The drive wheel of a pallet truck is sprung on two posts. On each post this part holds the top of the coil spring, sets its preload, and stops the wheel's upward travel. 400 a year.

Datum: the spring's upper end, with heights along the post.
- Spring: 52 mm inside, 66 outside. It pushes with 785 N at rest and 1.15 kN at full travel.
- Post: 29.9 mm in diameter up to −12, then threaded M20 from −6 to +33.
- Sliding housing: 48 mm outside, 34 bore. Its top lies at −29 and must be stopped after rising 15 mm, at up to 4 kN.
- A lock nut 10 mm high goes on top, and a fixed bridge lies at +34.
- Keep within 40 mm of the post's axis.

A technician sets it in place, with little room for a spanner from the side.

One turned piece can do all three jobs. It is C45, tapped M20 and zinc-plated.

A flange of 68 mm covers the spring's 66. Below it a sleeve of 48 mm enters the spring's bore with 2 mm to spare all round and keeps it central. The sleeve is 14 long, so the housing meets its end after 29 − 14 = 15 mm. It has the housing's own diameter, and the two faces meet on a full ring.

The sleeve's lower 8 mm is bored to 31, so it passes over the thick part of the post. The thread above is 20 mm long, as much as its diameter, which is ample for 4 kN.

The flange is 14 high, and with the lock nut it ends 10 below the bridge. Two holes of 6 mm on a 52 circle take a pin spanner, which works in the 20 mm between flange and bridge and needs no room round the flange.

The part in build123d (millimetres):

```python
"""Preload nut."""

import math
from build123d import *

RING_Z, RING_W, RING_HUB = 276, 20, (146, 3)
SLEW = (90, 210, 25)
SLEW_Z = RING_Z + RING_W + RING_HUB[1]
SLEW_TOP = SLEW_Z + SLEW[2]
PLATE_T = 15
REGISTER = 3
PLATE_Z = SLEW_TOP - REGISTER
PLATE_TOP = PLATE_Z + PLATE_T
SPRING_UP = 15
HOUSING_Z = 125
HOUSING_L = 282
HOUSING_D = 48
SPRING_D = 66
SPRING_FITTED = 100
PRELOAD_Z = PLATE_TOP + SPRING_FITTED
PRELOAD_SLEEVE, PRELOAD_H = PRELOAD_Z - HOUSING_Z - HOUSING_L - SPRING_UP, 14
CUT = Mode.SUBTRACT


def outline(corners):
    """A face through corners (x, y) or (x, y, radius)."""
    if sum(a[0] * b[1] - b[0] * a[1] for a, b in zip(corners, corners[1:] + corners[:1])) < 0:
        corners = corners[::-1]
    points, ends = [Vector(*c[:2]) for c in corners], []
    for k, (point, corner) in enumerate(zip(points, corners)):
        come, go = (point - points[k - 1]).normalized(), (points[(k + 1) % len(points)] - point).normalized()
        setback = (corner[2] if len(corner) > 2 else 0) * math.tan(math.radians(come.get_angle(go)) / 2)
        ends.append((point - come * setback, come, point + go * setback))
    return joined(ends)


def joined(arcs):
    """A face from arcs (start, heading, end) and the straights between them."""
    edges = []
    for (start, heading, end), following in zip(arcs, arcs[1:] + arcs[:1]):
        if (end - start).length > 1e-6:
            edges.append(Edge.make_tangent_arc(start, heading, end))
        if (following[0] - end).length > 1e-6:
            edges.append(Edge.make_line(end, following[0]))
    return Face(Wire(edges))


def polar(radius, angle):
    return radius * math.cos(math.radians(angle)), radius * math.sin(math.radians(angle))


def circle_of(diameter, count, start=0):
    return [polar(diameter / 2, start + 360 * k / count) for k in range(count)]


def blind(diameter, depth, places):
    """Holes into the open part that end in the drill's point."""
    with Locations(*places):
        add(Solid.revolve(Plane.XZ * outline([(0, 0), (diameter / 2, 0), (diameter / 2, -depth), (0, -depth - 0.3 * diameter)]), 360, Axis.Z), mode=CUT)


def turn(profile, mode=Mode.ADD, about=Plane.XY):
    """Revolves (radius, z) corners in the open part."""
    revolve(about.location * (Plane.XZ * outline(profile)), Axis(about.origin, about.z_dir), mode=mode)


PRELOAD_PROFILE = [(15.5, -PRELOAD_SLEEVE), (HOUSING_D / 2 - 1, -PRELOAD_SLEEVE), (HOUSING_D / 2, 1 - PRELOAD_SLEEVE), (HOUSING_D / 2, 0), (SPRING_D / 2 + 1, 0),
                   (SPRING_D / 2 + 1, PRELOAD_H - 1), (SPRING_D / 2, PRELOAD_H), (10, PRELOAD_H), (10, -6), (15.5, -6)]
PRELOAD_HOLES = (52, 6, 8)  # for a pin spanner: circle, diameter, depth

with BuildPart() as part:
    turn(PRELOAD_PROFILE)
    blind(*PRELOAD_HOLES[1:], [(x, y, PRELOAD_H) for x, y in circle_of(PRELOAD_HOLES[0], 2)])

result = part.part
```
